This part closes the blind end of a hydraulic cylinder with 40 mm bore and 50 mm outside diameter, for a mobile crane whose maker builds 240 such cylinders a year. The oil is at 170 bar, and the piston comes to rest against the part's inner face. From behind, an M12 bolt on the cylinder's axis holds it to a flat anchor plate; the bolt reaches up to 12.5 mm in and is pulled with 13 kN. Oil enters from the side through an M10 x 1 fitting to DIN 3852, with 10 mm of thread and a sealing face of 16 mm. The closure stays shut for the cylinder's life.

At 170 bar the oil pushes on the closure with 17 N/mm² × 1,257 mm² = 21 kN. I weld it to the barrel, so S355 suits, turned from bar to the barrel's 50 mm. A spigot of 39.7 mm, 4 mm long, centres it in the bore for welding and gives the piston its stop. The body is 46 mm long, which keeps the two blind holes apart: the M12 thread is 16 mm deep and its drill ends 24 mm from the back, while the port's axis lies at 27 mm and its drill stops short of the middle. The port has a spot face 1.5 mm deep for its seal. A 5 mm oil way, drilled from the inner face 10.5 mm off the axis, runs into the port's end just beyond its thread. The turned blank goes to the mill for the port, and to a jig for the oil way.

The model, in CadQuery:

```python
"""Ram cap."""

import cadquery as cq

LEAD_IN = 0.8
WELD_PLAY = 0.3  # of a cut hole round what is welded into it
BORE, SCREW, SCREW_PITCH, THREAD = 40, 12, 1.75, 16  # the ram's bore, the size of its screw, the depth of thread in its cap
RAM_WALL = 5
CAP_L, CAP_SPIGOT, CAP_PORT_Z = 46, 4, 27
PORT_D, PORT_PITCH, PORT_DEPTH, PORT_FACE_D, PORT_FACE, OIL_WAY_D = 10, 1, 10, 16, 1.5, 5  # DIN 3852 port M10 x 1


def turned(points):
    """A turned piece, from the (diameter, z) corners of its half section."""
    return (
        cq.Workplane("XZ")
        .polyline([(d / 2, z) for d, z in points])
        .close()
        .revolve(360, (0, 0), (0, 1))
    )


def blind_hole(d, depth, pitch):
    """A tapped hole down from the origin with depth of thread, drilled three pitches deeper to a point."""
    core, floor = round(d - pitch, 1), depth + 3 * pitch
    return turned([(0, -floor - 0.3 * core), (core, -floor), (core, -depth), (d, -depth), (d, 0), (0, 0)])


outside, spigot, top = BORE + 2 * RAM_WALL, BORE - WELD_PLAY, CAP_L + CAP_SPIGOT
port_x = outside / 2 - PORT_FACE
oil_way_x = port_x - PORT_DEPTH - OIL_WAY_D / 2 - 0.5

body = turned([
    (0, 0),
    (outside - 2 * LEAD_IN, 0),
    (outside, LEAD_IN),
    (outside, CAP_L),
    (spigot, CAP_L),
    (spigot, top - LEAD_IN),
    (spigot - 2 * LEAD_IN, top),
    (0, top),
])

screw_hole = blind_hole(SCREW, THREAD, SCREW_PITCH).rotate((0, 0, 0), (1, 0, 0), 180)
port_face = (
    cq.Workplane("YZ", origin=(port_x, 0, CAP_PORT_Z))
    .circle(PORT_FACE_D / 2)
    .extrude(PORT_FACE)
)
port = (
    blind_hole(PORT_D, PORT_DEPTH, PORT_PITCH)
    .rotate((0, 0, 0), (0, 1, 0), 90)
    .translate((port_x, 0, CAP_PORT_Z))
)
oil_way = (
    cq.Workplane("XY", origin=(oil_way_x, 0, CAP_PORT_Z))
    .circle(OIL_WAY_D / 2)
    .extrude(top - CAP_PORT_Z)
)

result = body.cut(screw_hole).cut(port_face).cut(port).cut(oil_way)
```
